This cross frame closes the rear of a drone's cargo bay and holds the thin plastic body in shape. The body's inside there is an oval about 275 mm wide, from 210 to 481 above the ground. From the front come two upright walls, 3 mm thick, at 91.5 each side of the middle, with tabs 24 high centred at 305, and a floor 3 mm thick at 248.5 with two 24 wide tabs at ±45. From behind comes an equipment tray, 3 mm thick at 317.5, with the same two tabs. Under it two upright bearers, 3 mm thick, end at ±60 and are bonded to the frame's rear face from 308 to 316. A seam strip 24 wide and 1 thick runs along the bottom, and a 12 mm panel socket sits at 105 to one side, 378 high. Cables pass above the deck (362 to 366), between deck and tray, and between tray and floor. Half of a 10 kg load at 3.8 g, 190 N, may arrive through the walls. Make 100 a year.

190 N spread over the frame's bonded rim, some 850 mm long and 3 mm wide, is 0.07 MPa, so strength is no issue and low mass decides. I laser-cut it from 3 mm birch plywood and varnish it against damp. It is stiff for its weight and costs no tooling.

The outline fills the shell's section at the narrower of the frame's two faces, so it slides in without forcing the skin. Tabs from walls, floor and tray enter slots with 0.15 mm of play a side, and so the frame sets their positions during bonding.

Three wide windows lighten it and let cables through: above the deck, between deck and tray, and between tray and floor. The bars left between them lie at deck and tray height. A shallow notch at the bottom clears the seam strip, and the socket has a 12.3 mm hole.

The model, in FreeCAD:

```python
"""Bay end frame, drawn lying flat: x runs from the body's middle toward the left wing, y is the height above the ground, z points forward from mid-thickness."""

import math

import FreeCAD as App
import Part
from FreeCAD import Vector

GLUE = 0.1
PLAY = 0.15
PLY = 3
THICK_PLY = 4
TAB = 24
PRINT_WALL = 1.0
HULL = [(-688, 2.5, 329, 334, 2), (-686.5, 6, 326, 337, 2), (-682, 12, 321, 342.5, 2), (-674, 19.5, 314, 349.5, 2.05),
        (-660, 31, 306, 359, 2.1), (-600, 68, 287, 392, 2.2), (-500, 116, 265, 440, 2.2), (-350, 157, 241, 494, 2.2),
        (-200, 175, 222, 522, 2.2), (-50, 179, 209, 529, 2.2), (100, 173, 204, 522, 2.2), (250, 156, 205, 501, 2.2),
        (400, 128, 211, 470, 2.2), (550, 100, 221, 437, 2.2), (700, 76, 235, 407, 2.2), (850, 56, 248, 383, 2.2),
        (1000, 42, 259, 364, 2.2), (1150, 33, 268, 351, 2.15), (1300, 28, 274, 340, 2.1), (1465, 26, 277, 329, 2)]
HULL_WALL = 1.5
HULL_DRAFT = 1.5
BAY_END_Y = 341.5
WALL_X = 91.5
FLOOR_Z = 248.5
DECK_Z = 364
WALL_TAB_Z, FLOOR_TAB_X, TRAY_TAB_X = 305, 45, 45
AVIONICS_Z = 317.5
STRIP_WIDTH = 24
PAYLOAD_SOCKET_AT = (105, 378)


def block(u0, u1, v0, v1):
    """A cutter that reaches well through the plate."""
    return Part.makeBox(u1 - u0, v1 - v0, 2 * PLY, Vector(u0, v0, -PLY))


def window(u0, u1, v0, v1, radius):
    """A cutter for a window with rounded corners."""
    box = block(u0, u1, v0, v1)
    return box.makeFillet(radius, [e for e in box.Edges if e.BoundBox.ZLength > PLY])


def slots(places, width, height):
    w, h = width / 2 + PLAY, height / 2 + PLAY
    return [block(x - w, x + w, y - h, y + h) for x, y in places]


def holes(places, d):
    return [Part.makeCylinder(d / 2, 2 * PLY, Vector(x, y, -PLY)) for x, y in places]


def curve(points):
    spline = Part.BSplineCurve()
    spline.interpolate(Points=points, Parameters=[k / (len(points) - 1) for k in range(len(points))])
    return spline.toShape()


def through(rows, x):
    """The row at x, on smooth curves that never overshoot the given rows."""
    steps = [b[0] - a[0] for a, b in zip(rows, rows[1:])]
    rates = [[(v - u) / h for u, v in zip(a, b)] for a, b, h in zip(rows, rows[1:], steps)]
    k = max([0] + [i for i in range(len(steps)) if rows[i][0] <= x])

    def slope(i):
        if i in (0, len(steps)):
            return rates[max(i - 1, 0)]
        return [2 * p * q / (p + q) if p * q > 0 else 0 for p, q in zip(rates[i - 1], rates[i])]

    t, h = (x - rows[k][0]) / steps[k], steps[k]
    return [(1 + 2 * t) * (1 - t) ** 2 * a + t * (1 - t) ** 2 * h * p + t * t * (3 - 2 * t) * b + t * t * (t - 1) * h * q
            for a, b, p, q in zip(rows[k], rows[k + 1], slope(k), slope(k + 1))]


def spread(a, b, count):
    return [a + (b - a) * k / (count - 1) for k in range(count)]


def oval_point(y, angle, inset=0):
    """On the fuselage, at an angle up from its widest line."""
    _, *sizes, n = through(HULL, y)
    before, after = through(HULL, y - 0.1)[1:4], through(HULL, y + 0.1)[1:4]
    half, z0, z1 = (v - way * inset * min(math.hypot(1, (b - a) / 0.2), 1.5)
                    for v, way, a, b in zip(sizes, (1, -1, 1), before, after))
    mid, lean = (z0 + z1) / 2, math.tan(math.radians(HULL_DRAFT))
    c, s = math.cos(math.radians(angle)), math.sin(math.radians(angle))
    r = (abs(c) ** n + abs(s) ** n) ** (-1 / n)
    return Vector(half * r * c, y, mid + ((z1 - mid if s > 0 else mid - z0) - lean * half * r * c) * r * s)


def oval_side(y, inset=0):
    return [oval_point(y, angle, inset) for angle in spread(-90, 90, 19)]


def spine(y):
    return through(HULL, y)[3]


def belly(y):
    return through(HULL, y)[2]


FLOOR_TOP = FLOOR_Z + PLY / 2
TRAY_TOP = AVIONICS_Z + PLY / 2
DECK_BOTTOM = DECK_Z - THICK_PLY / 2
INSIDE = HULL_WALL + GLUE


def narrow_face(y):
    return min(y - PLY / 2, y + PLY / 2, key=lambda v: through(HULL, v)[1])


def frame_outline(y, thick, inset=0):
    """The fuselage's inner section (x, z) that a frame at y just fills, as a plate about mid-thickness."""
    side = [(p.x, p.z) for p in oval_side(narrow_face(y), INSIDE + inset)]
    left = [Vector(x, z, -thick / 2) for x, z in side]
    right = [Vector(-x, z, -thick / 2) for x, z in side[::-1]]
    return Part.Face(Part.Wire([curve(left), curve(right)])).extrude(Vector(0, 0, thick))


def strip_notch(y):
    """A cutter that makes room for the keel's strip."""
    middle = (belly(y) + spine(y)) / 2
    half = STRIP_WIDTH / 2 + PLAY
    strip = block(-half, half, middle - 200, middle)
    return strip.cut(frame_outline(y, 4 * PLY, PRINT_WALL + GLUE / 2))


def box_slots():
    return (slots([(x, WALL_TAB_Z) for x in (-WALL_X, WALL_X)], PLY, TAB)
            + slots([(x, FLOOR_Z) for x in (-FLOOR_TAB_X, FLOOR_TAB_X)], TAB, PLY))


cutters = [
    window(-78, 78, DECK_Z + 8, 448, 34),
    window(-80, 80, TRAY_TOP + 8, DECK_BOTTOM - 5, 10),
    window(-78, 78, FLOOR_TOP + 6, AVIONICS_Z - 10, 10),
    *box_slots(),
    *slots([(x, AVIONICS_Z) for x in (-TRAY_TAB_X, TRAY_TAB_X)], TAB, PLY),
    *holes([PAYLOAD_SOCKET_AT], 12.3),
    strip_notch(BAY_END_Y),
]

result = frame_outline(BAY_END_Y, PLY).cut(cutters)
Part.show(result)
```
